- Lower half of a sweeping robot's gearbox. It also carries the swivelling wheel turret beneath it.
- Datum: the turret's axis; x runs to the motor, heights are from the floor.
- Base: a round collar, bore 56.5 mm, top at 30 mm, and two screw posts of that height at (23, 23) and (-23, -23).
- Turret: an acetal neck, 8 mm at its foot and narrowing by 0.6° a side to 7.8 mm, rising from a shoulder at 26.3 mm to 34.6 mm. It turns at up to 146 rpm.
- Output gear: 20.7 mm across, underside at 35.2 mm.
- Two steel pins, 2 mm, at x = 12.44 and 24.38, lower ends at 31.3 mm. Their gears start at 34.8 and 38.4 mm.
- Motor: 20 mm can with flats 15 mm apart, 25 mm long, front at x = 41, axis at 39.5 mm. It has a 6 mm nose in front, and at the back a 10 mm boss and two lugs, 7.8 mm to either side of the axis.
- Lid: meets the case at 39.5 mm; screws at (10, 16.5) and (56, -16.5), 2.45 mm pegs at (10, -16.5) and (56, 16.5). It holds the upper ends of both pins and of the output gear's shaft.
- A hand on the robot pushes the turret up with 100 N.
- 200,000 a year, greased, closed to hair.

One moulding in PA6 places the motor and the lower end of every gear's axis. The gear centres depend on assembly only through the lid, which holds the upper ends and has 0.1 mm of play all round its pegs. PA6 also runs well on the acetal neck with grease.

The journal is 8.5 mm long. Its bore narrows upward from 8.2 mm to 8.0 mm, as the neck does, so the play stays 0.2 mm. Its lower end is the thrust face: 100 N on about 51 mm² is 2 MPa. That force tries to lift the case off its two feet, 50 N at each screw. Two parallel ribs therefore run from foot to foot, tall outside the gear room and 2.6 mm high under the gears.

The floor is a 61 mm disc that closes the collar, and a ring below it centres the case with 0.15 mm of play all round. The pins press into blind posts that end 0.2 mm under their gears. The case splits at the motor's axis, so the motor drops in from above between a bulkhead, two cradle ribs and the end wall.

The mould parts at the floor's underside, and a core from below forms the journal.

The model, in build123d:

```python
"""Gear case."""

from math import radians, tan
from build123d import *

WALL = 1.6
RIB = 1.3
BLEND = 0.7
DRAFT, RIB_DRAFT = 1, 0.6  # degrees
BOSS_D, PILOT_D, PILOT_DEPTH, SCREW_HOLE_D = 5.6, 2.1, 7.6, 2.9  # for 2.6 x 8 tapping screws
PRESS = 0.05
RUN = 0.2
SKIRT_Z = 5
OPENING_D = 57.4
PIN_D = 2
MODULE = 0.5
CROWN_PINION_TEETH = 12
MIDDLE_TEETH = 36
MIDDLE_PINION_TEETH = 10
OUTPUT_TEETH = 40
MESH_IN = 0.06  # the pins stand closer by this, since the teeth push the gears apart through their play
GEAR_DROP = 0.2
MIDDLE_X = MODULE * (OUTPUT_TEETH + MIDDLE_PINION_TEETH) / 2 - MESH_IN
CROWN_X = MIDDLE_X + MODULE * (MIDDLE_TEETH + CROWN_PINION_TEETH) / 2 - MESH_IN
OUTPUT_Z = 35.2
MIDDLE_Z = 34.8
CROWN_Z = 38.4
MOTOR_D = 20
MOTOR_FLATS = 15
MOTOR_L = 25
NOSE_D = 6
TAIL_D = 10
LUG_X = 7.8
CASE_Z = 30
SPLIT_Z = 39.5
CASE_HALF_W = 13
CASE_DISC_D = 61
MOTOR_X, CRADLE_XS, PIN_Z, PIN_SEAT_D = 41, (47, 60), 31.3, 5.2
CASE_END = MOTOR_X + MOTOR_L + 0.2 + WALL
CASE_SCREWS, CASE_PEGS, PEG_D = [(10, 16.5), (56, -16.5)], [(10, -16.5), (56, 16.5)], 2.4
CASE_FEET, CASE_RIB_H = [(23, 23), (-23, -23)], 2.6
TURRET_TOP = 26.3
NECK_D = 8
JOURNAL_D = 12
JOURNAL_Z = 34.8
EAR_W = 8
PIN_SPOTS = [(MIDDLE_X, 0), (CROWN_X, 0)]
MIDDLE, SIDES = [(0, 0)], (-1, 1)
CUT = Mode.SUBTRACT


def spots_at(place, spots):
    """The x and y of points after they are moved or turned by place."""
    return [tuple((place * Pos(*spot)).position)[:2] for spot in spots]


def lean(height, taper=DRAFT):
    """How much a drafted feature narrows across, over that height."""
    return 2 * abs(height) * tan(radians(taper))


def drafted(plan, z0, z1, mode=Mode.ADD, taper=DRAFT, blend=0):
    """Extrudes a plan from height z0 up or down to z1; it has its size at z0 and narrows from there. blend rounds its edges at z1."""
    with BuildPart(mode=Mode.PRIVATE) as feature:
        extrude(plan, amount=abs(z1 - z0), taper=taper)
        if blend:
            fillet(feature.faces().group_by(Axis.Z)[-1].edges(), blend)
    prism = feature.part
    add((prism if z1 > z0 else prism.mirror(Plane.XY)).moved(Pos(Z=z0)), mode=mode)


def rounds(d, spots, z0, z1, mode=Mode.ADD, taper=DRAFT, blend=0):
    """Round posts or holes."""
    with BuildSketch() as plan:
        with Locations(*spots):
            Circle(d / 2)
    drafted(plan.sketch, z0, z1, mode, taper, blend)


def blocks(w, l, spots, z0, z1, mode=Mode.ADD, taper=DRAFT, r=0, turn=0, blend=0):
    """Ribs, boxes or pockets, w along x and l along y, with corners of radius r."""
    with BuildSketch() as plan:
        with Locations(*spots):
            RectangleRounded(w, l, r, rotation=turn) if r else Rectangle(w, l, rotation=turn)
    drafted(plan.sketch, z0, z1, mode, taper, blend)


def root_blend(d, spots, z, way=1):
    """A fillet round the root of a boss that stands up (way 1) or hangs down (-1) from a face at z."""
    r = d / 2 - lean(BLEND) / 2
    with BuildPart(mode=Mode.PRIVATE) as ring:
        with BuildSketch(Plane.XZ):
            with BuildLine():
                TangentArc((r + BLEND, 0), (r, way * BLEND), tangent=(-1, 0))
                Polyline((r, way * BLEND), (r - 0.2, way * BLEND), (r - 0.2, 0), (r + BLEND, 0))
            make_face()
        revolve(axis=Axis.Z)
    add([ring.part.moved(Pos(*spot, z)) for spot in spots])


def pilots(spots, mouth_z, depth=-PILOT_DEPTH):
    """Holes for tapping screws, with a lead-in."""
    rounds(PILOT_D, spots, mouth_z, mouth_z + depth, CUT, RIB_DRAFT)
    rounds(PILOT_D + 0.6, spots, mouth_z, mouth_z + 0.5 * depth / abs(depth), CUT, 35)


def lead_in(d, z, way, spots=MIDDLE):
    """A chamfer at the mouth of a bore that runs from z up (way 1) or down (-1)."""
    rounds(d + 0.5, spots, z, z + 0.4 * way, CUT, 40)


def case_plan(inset):
    """Plan of the gear case: round about the output gear, square behind the motor."""
    half = CASE_HALF_W - inset
    with BuildSketch() as plan:
        Circle(half)
        Rectangle(CASE_END - inset, 2 * half, align=(Align.MIN, Align.CENTER))
        fillet(plan.vertices().group_by(Axis.X)[-1], 2.6 - inset)
    return plan.sketch


def motor_seat(far_z):
    """Bulkhead and cradle ribs of one half, from its floor at far_z, with the motor's room taken out."""
    across = 2 * CASE_HALF_W - WALL
    blocks(WALL, across, [(MOTOR_X - WALL / 2, 0)], far_z, SPLIT_Z, taper=RIB_DRAFT)
    blocks(RIB, across, [(x, 0) for x in CRADLE_XS], far_z, (far_z + SPLIT_Z) / 2, taper=RIB_DRAFT)
    with BuildSketch(Plane.YZ.offset(MOTOR_X)) as can:
        with Locations((0, SPLIT_Z)):
            Circle(MOTOR_D / 2)
            Rectangle(MOTOR_D, MOTOR_FLATS, mode=Mode.INTERSECT)
    extrude(can.sketch, amount=MOTOR_L, mode=CUT)
    with Locations((MOTOR_X, 0, SPLIT_Z)):
        Cylinder(NOSE_D / 2 + 0.05, 6, rotation=(0, 90, 0), mode=CUT)
    with Locations((CASE_END, 0, SPLIT_Z)):
        Cylinder(TAIL_D / 2 + 0.05, 6, rotation=(0, 90, 0), mode=CUT)
        with Locations((0, -LUG_X, 0), (0, LUG_X, 0)):
            Box(6, 2.4, 3.6, mode=CUT)  # the motor's lugs


floor_z, ears, foot_span = CASE_Z + WALL, CASE_SCREWS + CASE_PEGS, 2 * Vector(CASE_FEET[0]).length
beside_feet = spots_at(Rot(Z=45), [(0, s * (EAR_W - RIB - 0.2) / 2) for s in SIDES])
with BuildPart() as case:
    with BuildSketch(Plane.XY.offset(CASE_Z)):  # floor: lid of the turret's collar, with two feet
        Circle(CASE_DISC_D / 2)
        SlotCenterPoint((0, 0), CASE_FEET[0], EAR_W)
        add(case_plan(-0.15))
        with Locations(*[(x, y / 2) for x, y in ears]):
            SlotCenterToCenter(abs(ears[0][1]), BOSS_D + 0.2, rotation=90)
    extrude(amount=WALL)
    drafted(case_plan(-0.15), floor_z, SPLIT_Z)
    blocks(RIB, 4, [(x, y * 0.85) for x, y in ears], floor_z, SPLIT_Z, taper=RIB_DRAFT)
    blocks(foot_span - EAR_W, RIB, beside_feet, floor_z, SPLIT_Z - 0.3, taper=RIB_DRAFT, turn=45)  # two ribs take the wheels' load out to the feet
    rounds(BOSS_D + 0.2, ears, floor_z, SPLIT_Z, taper=RIB_DRAFT)
    drafted(case_plan(WALL - 0.1), SPLIT_Z, floor_z, CUT, blend=BLEND)
    blocks(foot_span + 2, RIB, beside_feet, floor_z, floor_z + CASE_RIB_H, taper=RIB_DRAFT, turn=45)  # they run on under the gears and past the screws
    motor_seat(floor_z)
    pilots(CASE_SCREWS, SPLIT_Z)
    rounds(PEG_D + 0.25, CASE_PEGS, SPLIT_Z, floor_z, CUT, RIB_DRAFT)
    rounds(SCREW_HOLE_D, CASE_FEET, floor_z, CASE_Z, CUT, 0)
    # Pilot ring in the collar
    pilot_d = OPENING_D - lean(CASE_Z - SKIRT_Z) - 0.3
    rounds(pilot_d, MIDDLE, CASE_Z, CASE_Z - 2, taper=8)
    rounds(pilot_d - 3, MIDDLE, CASE_Z - 2, CASE_Z, CUT)
    # Journal of the turret; its lower end is the thrust face
    rounds(JOURNAL_D, MIDDLE, CASE_Z, TURRET_TOP)
    rounds(JOURNAL_D, MIDDLE, floor_z, JOURNAL_Z)
    root_blend(JOURNAL_D, MIDDLE, CASE_Z, -1)
    root_blend(JOURNAL_D, MIDDLE, floor_z)
    rounds(NECK_D + RUN, MIDDLE, TURRET_TOP, OUTPUT_Z, CUT, RIB_DRAFT)
    lead_in(NECK_D + RUN, TURRET_TOP, 1)
    # Seats of the gear pins
    for spot, top in zip(PIN_SPOTS, (MIDDLE_Z, CROWN_Z)):
        rounds(PIN_SEAT_D, [spot], floor_z, top - GEAR_DROP)
        root_blend(PIN_SEAT_D, [spot], floor_z)
        rounds(PIN_D - PRESS, [spot], top - GEAR_DROP, PIN_Z, CUT, 0)
        lead_in(PIN_D, top - GEAR_DROP, -1, [spot])

result = case.part
```
